At the wing fold, a pair of these plates joins the outer wing's short front spar to the pin, one on each face of the spar. Datum: x outward from the fold line, z up from the chord plane.

The pin, 3.96 mm, is at (0, -14.5). The outer spar is 2.5 thick and has 3.1 holes at (12, -2) and (38, 0). The fixed spar's lug, 2 thick with a radius of 4.5, turns between the plates. A rib of the outer wing crosses the spar from x 0.3 to 3.3, between z -5 and 1.5, and must stay clear.

Lift pulls the pin outward with up to 290 N, shared by the two plates. The wing folds through 170 deg by hand. The joint is open to rain and grass. 600 plates a year.

Each plate takes 145 N, and its line of pull is 12.5 mm below the first rivet. That bends the plate with 1.8 N m. At that rivet it is about 17 mm deep and 1.5 mm thick and sees about 25 MPa, which is little for 7075-T6 aluminium.

The outline is drawn taut round three circles of 4.5 mm radius, at the pin and the two rivets, and is filled between them. It leaves 2.5 mm of metal round the pin's hole. A small nick keeps 0.4 mm off the rib.

The plate is flat, so it is cut by laser, tumbled and anodised against the weather. A laser's edge is too rough for a pivot, so the 4 mm hole is reamed and the two rivet holes are drilled in a jig.

The part in build123d (millimetres):

```python
"""Hinge cheek, drawn flat: y here is the brief's z, and z runs through the thickness from its middle."""

from build123d import *

JOINT_GAP = 0.3  # on each side of the fold
PLY = 3
CHEEK_T = 1.5
FOLD_Z = -14.5
LUG_R = 4.5
PIN_D = 4
BRIDGE = (-5, 1.5)  # the band in which the ribs cross the spars
RIVET_HOLE, RIVETS = 3.1, [(12, -2), (38, 0)]  # from the joint, and height
LOCK_Z = 6
EAR_R = 4.3


def plate(sketch, thickness):
    """A flat piece, centred on its sketch."""
    with BuildPart() as piece:
        extrude(sketch.sketch, amount=thickness / 2, both=True, dir=(0, 0, 1))
    return piece.part


def cut_box(x0, x1, z0, z1):
    with Locations(((x0 + x1) / 2, (z0 + z1) / 2)):
        Rectangle(abs(x1 - x0), abs(z1 - z0), mode=Mode.SUBTRACT)


ear = None

with BuildSketch() as outline:
    with Locations((0, FOLD_Z), *RIVETS):
        Circle(LUG_R)
    make_hull()
    if ear:
        ear()
    cut_box(-5, JOINT_GAP + PLY + 0.4, BRIDGE[0] - 0.4, LOCK_Z - EAR_R)
    with Locations((0, FOLD_Z)):
        Circle(PIN_D / 2, mode=Mode.SUBTRACT)
    with Locations(*RIVETS):
        Circle(RIVET_HOLE / 2, mode=Mode.SUBTRACT)

result = plate(outline, CHEEK_T)
```
